Close the gap between the hem of a robot's heat skirt and the iron foot it stands over, against radiant heat and scale.

- Datum: column axis at (0, 0), x forward. The band lies 25 mm above the floor, level with the foot's top.
- Hem: front at x = 323, sides at y = 318 and -322, corners of 190 mm radius. It is open behind x = -390 for a connector panel.
- Foot: top face 510 mm square, centred on the column, with 40 mm corners. Behind it a connector tunnel 330 mm wide runs back to x = -420.
- Floor bolts: M16 with 30 mm washers at x = -200, 0 and 200, y = ±222. They must stay free for a spanner.
- The skirt comes off for service.
- No load but its own weight.
- 20 a year.

The hem stands 60 to 70 mm outside the foot along front and sides, so the band is a flat, U-shaped strip that bridges this step. Its outer edge follows the hem, to which it is sewn. It is open at the back, like the skirt.

The inner edge is set by the bolts. Washers reach y = 237, so I put the edge at 240 all round. That clears them by 3 mm and still laps 15 mm onto the foot's sides and front. At the rounded front corners the lap falls to about 5 mm, which is the weak place of the seal. At the rear corners it runs out. The band's last 100 mm hang free behind the foot and end near x = -360, 30 mm short of the skirt's edge, and on each side a slot 75 mm wide stays open between band and tunnel. The skirt's open back beside it is larger, so I leave the slot, and that side must face away from the heat.

The material is the same kind of 3 mm aluminized cloth that a heat skirt needs. Self-adhesive hook tape on the foot holds it, so it pulls off by hand. A laser cuts the long curve from flat cloth without a pattern knife.

CAD program (CadQuery, mm):

```python
"""Foot band. z = 0 is the top of the foot, 25 mm above the floor."""

import math
import cadquery as cq


def sind(angle):
    return math.sin(math.radians(angle))


def cosd(angle):
    return math.cos(math.radians(angle))


def mix(a, b, t):
    return [u + (v - u) * t for u, v in zip(a, b)]


FOOT = 512
FOOT_THICK = 25
CLOTH = 3
DRAPE = 40
SKIRT_BACK = -390
SKIRT_LIMBS = [((0, 0, 0), [(-200, -420, 330, -325, 325, 190), (130, -420, 320, -320, 315, 190), (480, -280, 262, -258, 255, 190)])]
WAIST = ((0, 0, 0), [(0, -300, 290, -280, 280, 190), (620, -300, 290, -280, 280, 190)])


def outside(p, limbs):
    """How far the point p lies outside the blended limbs."""
    least = 1e6
    for (x, z, tilt), rows in limbs:
        s, a = (p[0] - x) * sind(tilt) + (p[2] - z) * cosd(tilt), (p[0] - x) * cosd(tilt) - (p[2] - z) * sind(tilt)
        k = min(max(sum(row[0] < s for row in rows), 1), len(rows) - 1)
        t = min(max((s - rows[k - 1][0]) / (rows[k][0] - rows[k - 1][0]), 0), 1)
        _, a0, a1, y0, y1, r = mix(rows[k - 1], rows[k], t)
        u, v, w = max(a0 - a, a - a1) + r, max(y0 - p[1], p[1] - y1) + r, max(rows[0][0] - s, s - rows[-1][0]) + r
        gap = math.hypot(max(u, 0), max(v, 0), max(w, 0)) + min(max(u, v, w), 0) - r
        least = min(least, gap) - max(DRAPE - abs(least - gap), 0) ** 2 / (4 * DRAPE)
    return least


def spaced(line, count):
    """count + 1 points at even steps along a line of points."""
    run = [0]
    for a, b in zip(line, line[1:]):
        run.append(run[-1] + math.dist(a, b))
    points = []
    for k in range(count + 1):
        s = run[-1] * k / count
        i = min(sum(r <= s for r in run), len(line) - 1)
        points.append(mix(line[i - 1], line[i], (s - run[i - 1]) / (run[i] - run[i - 1])))
    return points


def lining(limbs, z, around):
    """The inner face of the skirt at height z, as a ring of points."""
    ring = []
    for turn in range(90, 451, 6):
        way = (cosd(turn), sind(turn), 0)
        p = (0, 0, z)
        while (gap := outside(p, limbs)) < -0.05:
            p = [c - 0.8 * gap * w for c, w in zip(p, way)]
        ring.append(p)
    return spaced(ring, around)[:-1]


skirt = lining([*SKIRT_LIMBS, WAIST], FOOT_THICK, 170)
rim = sorted((tuple(p[:2]) for p in skirt[::2] if p[0] > SKIRT_BACK + 20), key=lambda p: math.atan2(p[1], p[0]))
lap = FOOT / 2 - 16

# the skirt's hem, held on the foot by self-adhesive hook tape
result = (
    cq.Workplane("XY")
    .polyline([*rim, (rim[-1][0], lap), (lap, lap), (lap, -lap), (rim[0][0], -lap)])
    .close()
    .extrude(CLOTH)
)
```
